Each welded arm of a palletizing robot turns on taper roller bearings, and this part houses a pair of them. The arm is a steel box, 142 mm wide outside, 144 deep, with 4 mm walls; the pivot crosses its width.

Measured from the arm's mid-plane, the bearings (40 × 80 × 19.75 mm) have the backs of their inner rings at ±63 mm and form a back-to-back pair. Seals of 80 mm outside diameter and 8 mm width end at ±73. The fork around the arm begins at ±78. Grease must reach both bearings from between them. The pivot load is up to 25 kN across the axis, reversing with every bag. Dusty surroundings. Three in a machine, 360 a year.

The part is welded into thin walls, yet it must hold two bearing seats truly in line. So it is turned from S355 hollow bar, which welds well, and the two seats are bored after the arm is welded. Seats turned to their finished size would leave nothing to bore true once the weld has pulled them. So the hub is turned with its seats at 77 mm and their shoulders at ±44.25 mm, which leaves 1.5 mm a side and 1 mm at each shoulder.

The body is 104 mm across between the walls. At ±67 mm it steps down to 96, which locates both walls and passes through them. The ends stand at ±76, 5 mm proud of the box for a weld all round and 2 mm clear of the fork.

After the weld the seats are bored to 79.97 mm, a tight fit for the outer rings, and run in to shoulders at 63 - 19.75 = 43.25 mm. The seals share the same bore, so one tool does both. The turned lead-ins go with the stock, so new ones, 0.6 mm deep and 1.5 long, are cut in the same setting. Between the shoulders a 70 mm bore leaves a grease room and a 17 mm wall. At 12.5 kN a bearing, the seat pressure is only 12,500 / (80 × 16) = 10 MPa.

The model, in CadQuery:

```python
"""Arm hub, as turned for the weld."""

import cadquery as cq

ARM_W = 142
ARM_T = 4
TAPER_OD = 80
TAPER_T = 19.75
CONE_BACK = 63
CUP_BACK = CONE_BACK - TAPER_T
SEAT_STOCK, SHOULDER_STOCK = 1.5, 1  # bored away after the weld, to seats of TAPER_OD - 0.03, N7, and shoulders at CUP_BACK
HUB_BORE = 70
ARM_HUB_D, ARM_HUB_END, ARM_HUB_HALF = 104, 96, 76


def turned(*profile):
    """Revolves a half section (radius, z) about z."""
    return cq.Workplane("XZ").polyline(profile).close().revolve(360, (0, 0, 0), (0, 1, 0))


shoulder, end, r, back = ARM_W / 2 - ARM_T, ARM_HUB_HALF, TAPER_OD / 2 - SEAT_STOCK, CUP_BACK + SHOULDER_STOCK
half = [(ARM_HUB_D / 2, shoulder), (ARM_HUB_END / 2, shoulder), (ARM_HUB_END / 2, end - 1), (ARM_HUB_END / 2 - 1, end), (r + 0.6, end), (r, end - 1.5),
        (r, back), (HUB_BORE / 2, back)]
hub = turned(*half, *[(radius, -z) for radius, z in half[::-1]])

result = hub
```
